Under the hatch of a survey boat lies a power board. When the hatch is open, rain drips in and hands lift a heavy battery past it. The board needs a cover. Datum: the middle of the board's top face; y towards the battery, in mm.

- Board: 130 x 100, corners R3, 1.6 thick. Its underside is 8 above a metal tray, which runs on to y 55.
- Two hexagon posts, 30 high with M3 threads, at (-60, -45) and (60, 45). Thumb screws fit them.
- Leads leave the board on the three sides away from the battery, their tops up to 19.6 above it.
- The battery, with its straps, stands from y 66; nothing may reach the board from that side.
- It comes off without tools for changing fuses.
- Damp air, no standing water.
- 120 a year.

What matters here is a closed side towards the battery and open sides for the leads. So the cover is a roof with an uneven skirt, sintered in PA12: it insulates, and 120 a year don't pay for a mould.

The roof rests on the two posts, 30 mm above the board. Inside it measures 132 x 102 mm, which clears the board by 1 mm all round, and the walls are 2 mm thick. The outer face on the battery's side is at y 53, 13 mm clear of the pack.

On that side the skirt comes down past the board, to 1.6 mm below its underside, which leaves a gap of 6.4 mm over the tray, so neither a finger nor the pack's edge gets in. On the other three, apart from a short return at each end of the deep side, it is only 9 mm deep. This leaves 21 mm above the board, and the leads, whose tops reach 19.6 mm, pass under it with 1.4 mm to spare while drips run off outside.

Two 3.4 mm holes at opposite corners take the thumb screws. The roof's outer edge is rounded to 2 mm.

The model, in FreeCAD:

```python
"""Board cover. A roof against drips and hands; on the battery's side it comes down past the board, elsewhere the leads pass under its skirt.
The origin is the middle of the roof's underside, 30 mm above the board's top face."""

import math

import FreeCAD as App
import Part
from FreeCAD import Vector

BOARD_W = 130
BOARD_L = 100
BOARD_T = 1.6
BOARD_MARGIN = 5
BOARD_R = 3
BOARD_SCREWS = [(a * (BOARD_W / 2 - BOARD_MARGIN), b * (BOARD_L / 2 - BOARD_MARGIN)) for a, b in ((-1, -1), (1, 1), (-1, 1), (1, -1))]  # the first two carry the cover
COVER_T, COVER_PLAY, COVER_SKIRT = 2, 1, 9
COVER_POST_L = 30  # length of the hexagon, the height that it gives
CLEARANCE = {3: 3.4, 4: 4.5, 5: 5.5, 6: 6.6, 8: 9}


def oblong(width, length, radius, inset=0.0):
    x, y, r = width / 2 - radius, length / 2 - radius, radius - inset
    arcs = []
    for i, (cx, cy) in enumerate(((x, y), (-x, y), (-x, -y), (x, -y))):
        circle = Part.Circle(Vector(cx, cy, 0), Vector(0, 0, 1), r)
        arcs.append(Part.ArcOfCircle(circle, i * math.pi / 2, (i + 1) * math.pi / 2))
    edges = []
    for arc, following in zip(arcs, arcs[1:] + arcs[:1]):
        edges += [arc.toShape(), Part.LineSegment(arc.EndPoint, following.StartPoint).toShape()]
    return Part.Face(Part.Wire(edges))


inside = BOARD_W + 2 * COVER_PLAY, BOARD_L + 2 * COVER_PLAY, BOARD_R + COVER_PLAY

outline = oblong(*inside, -COVER_T).translated(Vector(0, 0, COVER_T))
cover = outline.extrude(Vector(0, 0, -COVER_T - COVER_POST_L - 2 * BOARD_T))
cover = cover.makeFillet(COVER_T, [e for e in cover.Edges if abs(e.CenterOfMass.z - COVER_T) < 0.001])
cover = cover.cut(oblong(*inside).extrude(Vector(0, 0, -2 * COVER_POST_L)))
cover = cover.cut(Part.makeBox(
    2 * BOARD_W, 2 * BOARD_L, COVER_POST_L,
    Vector(-BOARD_W, BOARD_L / 2 - BOARD_MARGIN - 2 * BOARD_L, -COVER_SKIRT - COVER_POST_L)))
for x, y in BOARD_SCREWS[:2]:
    cover = cover.cut(Part.makeCylinder(CLEARANCE[3] / 2, COVER_T + 2, Vector(x, y, -1)))

result = cover.removeSplitter()
Part.show(result)
```
